An air gun on a tall 80 x 80 mm slotted post rides on two horizontal rails. Design the plate that joins the post to the guide blocks of one rail.

Datum: midway between the two guide blocks; x along the rail towards the motor, y across it.

- Two guide blocks at x = -50 and 50, each with M5 threads at 32 x 32 mm, under a 16.35 mm spacer that carries the plate.
- The post runs along y and lies flat on the plate's outer face, with slots at x = -20 and 20. Its M8 screws come from the rail's side, past a rail 60 mm wide.
- Travel must end at x = 217, on two bumpers of 12 mm diameter at y = -17 and 17, centred 6.2 mm above the block side's face.
- A belt clamp butts against the plate at x = -95.
- Loads: 1.2 kN along y and 0.5 kN off the rail at each shot; 700 N on the bumpers.
- 60 a year.

The plate has to link two screw patterns and reach the bumpers. I mill it from 12.7 mm 6061-T6. That thickness covers the 12 mm bumpers fully, and leaves 6.7 mm under the M5 heads. These are sunk 6 mm, because the post lies over some of them.

The body is 190 mm long, from the belt clamp's face at -95 to 95. It is 124 mm wide: the M8 holes sit at y = -52 and 52, where heads and key clear the 60 mm rail.

From the body a nose 50 mm wide runs out to x = 217. It takes in both bumpers, which span 46 mm, and weighs less than a full-width plate. At 700 N it bears 700 / (50 x 12.7) = 1.1 MPa. A 12 mm radius eases the corner where it leaves the body.

The plate is then anodised.

The model, in OpenSCAD:

```openscad
/*
X carriage. Its nose meets the bumpers of the drive end.

x and y start midway between the guide blocks; z = 0 is the pulleys' axis, so the plate lies from z = 32.85, its block side, to 45.55.
*/

$fn = 96;
eps = 0.01;

MEDIUM = 6.35;
SLAB = 12.7;
CELL = 40;
SLOTS = [-CELL / 2, CELL / 2];
CLEAR_5 = 5.5;
CLEAR_8 = 9;
BLOCK_HOLES = [for (x = [-16, 16], y = [-16, 16]) [x, y]];
BELT_T = 1.6;
PULLEY_R = 24.9;
BELT_TOP = PULLEY_R + BELT_T;
JOINT_AT = 107;
JOINT_L = 120;
CARRIAGE_Z = BELT_TOP + MEDIUM;
CARRIAGE_TOP = CARRIAGE_Z + SLAB;
HEAD_SEAT = 6;
HEAD_SEAT_D = 10;
CLAMP_NOSE = JOINT_AT + JOINT_L / 2;  // from the guide block's middle to the face that meets the bumpers
X_CARRIAGE_L = 190;
X_CARRIAGE_W = 124;
X_BLOCKS = 50;
X_NOSE = X_BLOCKS + CLAMP_NOSE;
X_NOSE_W = 50;
X_BOLTS = [for (x = SLOTS, y = [-52, 52]) [x, y]];
BOTH = [-1, 1];

NOSE_R = 2;
INNER_R = 12;
CORNER_R = 4;

// Points of a quarter circle from angle a to angle b
function arc(centre, r, a, b, n = $fn / 4) =
    [for (i = [0:n]) let (t = a + (b - a) * i / n) centre + r * [cos(t), sin(t)]];

module outline() {
    x = X_CARRIAGE_L / 2;
    y = X_CARRIAGE_W / 2;
    half = concat(
        arc([X_NOSE - NOSE_R, X_NOSE_W / 2 - NOSE_R], NOSE_R, 0, 90),
        arc([x + INNER_R, X_NOSE_W / 2 + INNER_R], INNER_R, 270, 180),
        arc([x - CORNER_R, y - CORNER_R], CORNER_R, 0, 90),
        arc([-x + CORNER_R, y - CORNER_R], CORNER_R, 90, 180)
    );
    polygon(concat(half, [for (i = [len(half) - 1:-1:0]) [half[i].x, -half[i].y]]));
}

// Through holes, open at the top of the plate
module holes(spots, d) {
    for (s = spots)
        translate([s.x, s.y, CARRIAGE_Z - eps])
            cylinder(d = d, h = SLAB + 2 * eps);
}

module carriage_holes(spacing) {
    spots = [for (s = BOTH, p = BLOCK_HOLES) [s * spacing + p.x, p.y]];
    holes(spots, CLEAR_5);
    for (s = spots)
        translate([s.x, s.y, CARRIAGE_TOP - HEAD_SEAT])
            cylinder(d = HEAD_SEAT_D, h = HEAD_SEAT + eps);
}

difference() {
    translate([0, 0, CARRIAGE_Z])
        linear_extrude(SLAB)
            outline();
    carriage_holes(X_BLOCKS);
    holes(X_BOLTS, CLEAR_8);
}
```
